- Stem of a toy dart, shot by a spring from a launcher that must accept nothing else.
- Datum: the rim of the soft cup, z = 0. z runs back along the dart.
- Soft cup: 9 mm long, 6.5 mm across at its back, moulded onto the stem. It must stay on under a 90 N pull.
- Barrel: bore 4.3 mm. At z = 37 when loaded, there is a key with a cross-shaped hole, slots 1.5 mm wide.
- Catch: a sprung plate 2 mm thick, from z = 55 to 57 when loaded. It moves 1.4 mm sideways, and the stem must push it aside on the way in. It holds the dart, not the plunger.
- Plunger: a 2 mm rod that pushes on the stem's end at z = 60 with 5.7 N.
- It gets stepped on and bent.
- 100,000 a year.

A stem that gets stepped on should bend, not snap into splinters, so it is polypropylene. It is moulded in a tool that parts along its axis.

From z = 21 back, the stem is a cross of 1.2 mm vanes, 4 mm over all. That passes the barrel's key, and the thin vanes cool evenly.

The catch drops into a neck 2.4 mm across and 3 mm long, 1 mm longer than the catch is thick. Its rear shoulder is square, so the 5.7 N can't wedge the catch open. Behind it the tail tapers from 4 to 1.6 mm and pushes the catch aside during loading.

At the front, a head of 4.4 mm on a neck of 2.6 mm anchors the cup. A 90 N pull puts 90 / 5.3 = 17 MPa in that neck, which PP bears. If the tail is held, the catch's neck sees 90 / 4.1 = 22 MPa. A collar of 6.4 mm supports the cup from behind.

CAD program (build123d, mm):

```python
"""Dart stem."""

import math
from functools import cache
from typing import NamedTuple
from build123d import *

class View(NamedTuple):
    """Axes to draw in: u and v on the paper, w out of it, which is the way a mould opens."""
    u: tuple
    v: tuple
    w: tuple
    origin: tuple = (0, 0, 0)

    def __call__(self, u, v, w):
        return Vector(*(o + a * u + b * v + c * w for a, b, c, o in zip(*self)))

    def at(self, u=0, v=0, w=0):
        return self._replace(origin=tuple(self(u, v, w)))


FRONT = View((1, 0, 0), (0, 0, 1), (0, -1, 0))
UP = View((1, 0, 0), (0, 1, 0), (0, 0, 1))
CENTRE = (0, 0)


def sin(degrees):
    return math.sin(math.radians(degrees))


def cos(degrees):
    return math.cos(math.radians(degrees))


def tan(degrees):
    return math.tan(math.radians(degrees))


def polar(r, degrees, centre=CENTRE):
    return centre[0] + r * cos(degrees), centre[1] + r * sin(degrees)


def rect(u0, u1, v0, v1):
    return [(u0, v0), (u1, v0), (u1, v1), (u0, v1)]


THROUGH = "through"  # marks a point that an outline passes smoothly; a number in its place is a corner radius
CATCH_Z = 37
CATCH_T = 2
DART_TIP = -19
DART_LENGTH = 60
STEM_D = 4
CUP_H = 9
NOTCH_D, NOTCH_L = 2.4, 3  # the catch drops into this neck of the dart
VANE = 1.2
VANE_Z = 21
CUP_HEAD, CUP_NECK = (4.4, 1.6), (2.6, 3.4)


def grown(points, by, r=0):
    """An outline moved outward; corners without a radius of their own take r."""
    n, out = len(points), []
    turn = math.copysign(1, sum(p[0] * q[1] - p[1] * q[0] for p, q in zip(points, [*points[1:], points[0]])))
    for i, p in enumerate(points):
        a, b = ((Vector(*y[:2]) - Vector(*x[:2])).normalized() for x, y in ((points[i - 1], p), (p, points[(i + 1) % n])))
        step = Vector(a.Y + b.Y, -a.X - b.X) * (turn * by / max(1 + a.dot(b), 0.4))
        mark = p[2] if len(p) > 2 else r
        if mark and mark != THROUGH:
            mark = max(mark + by * math.copysign(1, turn * a.cross(b).Z), 0.2)
        out.append((p[0] + step.X, p[1] + step.Y, mark))
    return out


def loop(spots, marks):
    """A closed wire of lines, corner arcs and splines."""
    n, edges, ends = len(spots), [], {}
    corners = [i for i in range(n) if marks[i] != THROUGH]
    for i in corners:
        ends[i] = (spots[i], spots[i])
        if marks[i] and THROUGH not in (marks[i - 1], marks[(i + 1) % n]):
            a, b = spots[i - 1] - spots[i], spots[(i + 1) % n] - spots[i]
            back = min(marks[i] / tan(a.get_angle(b) / 2), 0.49 * a.length, 0.49 * b.length)
            ends[i] = (spots[i] + a.normalized() * back, spots[i] + b.normalized() * back)
    for i, j in zip(corners, [*corners[1:], corners[0] + n]):
        if ends[i][0] != ends[i][1]:
            edges.append(Edge.make_tangent_arc(ends[i][0], spots[i] - spots[i - 1], ends[i][1]))
        run = [ends[i][1], *(spots[k % n] for k in range(i + 1, j)), ends[j % n][0]]
        edges.append(Edge.make_line(*run) if len(run) == 2 else Edge.make_spline(run))
    return Wire(edges)


def ring(view, points, w, grow=0, r=0):
    """An outline at height w, which may be a list, or a function of u and v."""
    points = grown(points, grow, r)
    heights = [w(*p[:2]) for p in points] if callable(w) else w if isinstance(w, list) else [w] * len(points)
    return loop([view(p[0], p[1], h) for p, h in zip(points, heights)], [p[2] for p in points])


def mound(view, points, levels, r=0):
    """A solid through one outline at several (height, growth)."""
    return Solid.make_loft([ring(view, points, w, grow, r) for w, grow in levels], ruled=True)


def prism(view, points, w0, w1, draft=0.0, r=0, grow=0):
    """An outline extruded from w0 to w1, growing by its draft on the way."""
    if not draft:
        return Solid.extrude(Face(ring(view, points, w0, grow, r)), view(0, 0, w1) - view(0, 0, w0))
    return mound(view, points, [(w0, grow), (w1, grow + abs(w1 - w0) * tan(draft))], r)


def turned(view, at, profile):
    """A profile of (radius, height) revolved about w."""
    spots = [view(*polar(p[0], 37, at), p[1]) for p in profile]
    return Solid.revolve(Face(loop(spots, [p[2] if len(p) > 2 else 0 for p in profile])), 360, Axis(view(*at, 0), view.w))


def join(*solids):
    add(list(solids), clean=False)


def cut(*solids):
    add(list(solids), clean=False, mode=Mode.SUBTRACT)


def moulded(form, hollow, view, slides=()):
    """A moulding: its outer form, less what the core and the side cores (solid, way out) take from it.
    Without a hollow, it is parted through its middle."""
    with BuildPart() as piece:
        join(form.part)
        if hollow:
            cut(hollow.part)
        if slides:
            cut(*(core for core, _ in slides))
    part = Part(piece.solids())
    part.tooling = (form.part, hollow and hollow.part, view.w, list(slides))
    return part


@cache
def make_dart_stem():
    """Four vanes with a neck for the catch, and a pointed tail that pushes the catch aside."""
    r, neck = STEM_D / 2, CATCH_Z + CATCH_T / 2 - DART_TIP
    head, waist, root = CUP_HEAD[0] / 2, CUP_NECK[0] / 2, CUP_H - CUP_NECK[1]
    with BuildPart() as form:
        join(turned(UP, CENTRE, [(0, root - CUP_HEAD[1]), (head, root - CUP_HEAD[1], 0.8), (head, root), (waist, root), (waist, CUP_H), (3.2, CUP_H), (3.2, CUP_H + 1.2), (r, CUP_H + 1.3),
                                 (r, neck - NOTCH_L - 0.8), (NOTCH_D / 2, neck - NOTCH_L), (NOTCH_D / 2, neck), (r, neck), (r, neck + 0.7), (0.8, DART_LENGTH), (0, DART_LENGTH)]))
        cut(*(prism(UP, rect(a * VANE / 2, a * STEM_D, b * VANE / 2, b * STEM_D), VANE_Z, DART_LENGTH + 1) for a in (1, -1) for b in (1, -1)))
    return moulded(form, None, FRONT)


result = make_dart_stem()
```
